Three toothed wheels lift the wick of a paraffin stove. Design the piece that carries them on their shaft and drives them.

Measure along the shaft from the middle. The wheels sit at 0 and 33 to each side, are 1.5 thick and have a root diameter of 9.8; their bore is yours to set. Two fixed ribs have their inner faces at 37 to each side. The right one has a hole of 8.1, filled by a fixed steel bush 8 across; the bush's end is flush with the rib's inner face and has a recess for the shaft's O-ring, 6.1 wide at the mouth. The wick's face is 5.1 from the axis. The shaft is 3.9 in diameter, with a flat 6 long, centred 16.5 to the right and 1.3 from the axis.

Nothing else holds the shaft endways, and it should move no more than about 0.5. The knob may be forced with 0.5 N m. Everything goes in from above through an opening 15.7 wide, before the shaft, and must come out again. It runs in fuel vapour at up to 80 °C. Quantity: 1,000 a year.

One long sleeve can do both jobs: it carries the wheels, and its ends run between the left rib and the bush in the right one. At 73.5 long in a 74 space it leaves 0.5 of end play.

I make it from brass C360 tube, faced and drilled from both ends. Brass cuts easily, runs well on steel and takes silver braze, which fixes the wheels. The outside is 8. That stays below the wheels' roots and clears the wick by 1.1. The bore of 4.1 slides over the shaft.

An M3 cross hole at 16.5, midway between two wheels, takes a set screw that bears on the shaft's flat. The wall of 1.95 gives it nearly four threads. At 0.5 N m the flat pushes on the edge of the screw's 2 mm tip with 500 / 1 = 500 N, or 112 MPa over its core. Slackening that one screw frees the shaft, and the wheels lift out.

CAD program (CadQuery, mm):

```python
"""Wheel arbor."""

import cadquery as cq

M3 = 3
ARBOR_D, ARBOR_BORE, ARBOR_SCREW_X, END_PLAY = 8, 4.1, 16.5, 0.5  # the arbor lies between the ribs and keeps the shaft in
RIB_X = 37
ARBOR_L = 2 * RIB_X - END_PLAY

screw_hole = (
    cq.Workplane("XZ", origin=(0, 0, ARBOR_SCREW_X))
    .circle(M3 / 2)
    .extrude(-ARBOR_D)
)

arbor = (
    cq.Workplane("XY")
    .cylinder(ARBOR_L, ARBOR_D / 2)
    .faces(">Z")
    .workplane()
    .hole(ARBOR_BORE)
    .cut(screw_hole)
)

result = arbor
```
